A machine slide runs up and down an oiled dovetail way among wood chips. A 3 mm felt wiper under the slide cleans the way, and this plate backs the felt and presses it against the slide's flat underside.

- The way is 80 mm wide at its root, has 60° flanks and stands 18 mm high from a flat wall.
- The felt is 148 mm wide and reaches from the wall to 28 mm out. Its cut-out touches the way on three sides.
- The slide's underside is 150 mm wide. It has two M5 threads, 66 mm to each side of the way's middle and 10 mm from the wall.
- A nut's flange, on the same underside, begins 29 mm from the wall.
- The slide travels up to 92 mm. The plate must never touch the way or the wall, which are machined sliding faces.
- Felt wears and must be replaceable.
- Two per machine, so 720 a year.

Felt alone would droop and let chips past, so a plate of nearly the same outline holds it flat. The difference is the gap: its cut-out stands 1 mm back from the top of the way and 0.87 mm from its flanks (1 mm along the wall), and its edge 1 mm off the wall. The felt does the wiping, and steel never reaches the sliding faces.

I laser cut it from 1.5 mm DC01 sheet. The cut-out needs no tool that way, and 720 a year doesn't pay for one. Tumbling takes off the burrs, which could otherwise cut the felt or scrape the way, and zinc protects the edges.

It is 148 mm wide and ends 28 mm from the wall, 1 mm short of the nut's flange. That leaves a 9 mm strip across the top of the way, joining the two legs.

Each leg has a 5.5 mm hole for an M5 screw, which goes through the felt into the slide. Two screws free both pieces from the slide when the felt is worn. The plate's mouth is 83 mm wide and the top of the way 101 mm, so they don't pull straight off: they slide down off the way's lower end.

CAD program (CadQuery, mm):

```python
"""Wiper plate. The way's middle is at x = 0 and the wall at y = 228 (WAY_Y); the felt lies on the upper face, z = 1.5."""

import math
import cadquery as cq

CLEARANCE = {3: 3.4, 4: 4.5, 5: 5.5, 6: 6.6, 8: 9, 10: 11, 12: 13.5, 16: 17.5}

REAR_Y = 225
DOVETAIL = math.tan(math.radians(30))  # flanks at 60 degrees
WAY_Y, WAY_ROOT, WAY_DEPTH, WAY_W = REAR_Y + 3, 80, 18, 150  # upright dovetails on the rear wall
WIPER_SCREW_D = 5
WIPER_SCREW_PLACES = [(x, WAY_Y + 10) for x in (-66, 66)]
GUARD_T = 1.5


def upright_dovetail(middle, left=0, right=0, depth=WAY_DEPTH):
    x0, x1 = middle - WAY_ROOT / 2, middle + WAY_ROOT / 2
    flare = depth * DOVETAIL
    return [(x0 - left, WAY_Y), (x1 + right, WAY_Y), (x1 + right + flare, WAY_Y + depth), (x0 - left - flare, WAY_Y + depth)]


t = GUARD_T
gap = 1

dovetail = cq.Workplane("XY").polyline(upright_dovetail(0, gap, gap, WAY_DEPTH + gap)).close().extrude(t)

result = (
    cq.Workplane("XY", origin=(0, WAY_Y + gap, 0))
    .box(WAY_W - 2, 28 - gap, t, centered=(True, False, False))
    .edges("|Z")
    .fillet(2)
    .cut(dovetail)
    .faces(">Z")
    .workplane(origin=(0, 0, t))
    .pushPoints(WIPER_SCREW_PLACES)
    .hole(CLEARANCE[WIPER_SCREW_D])
)
```
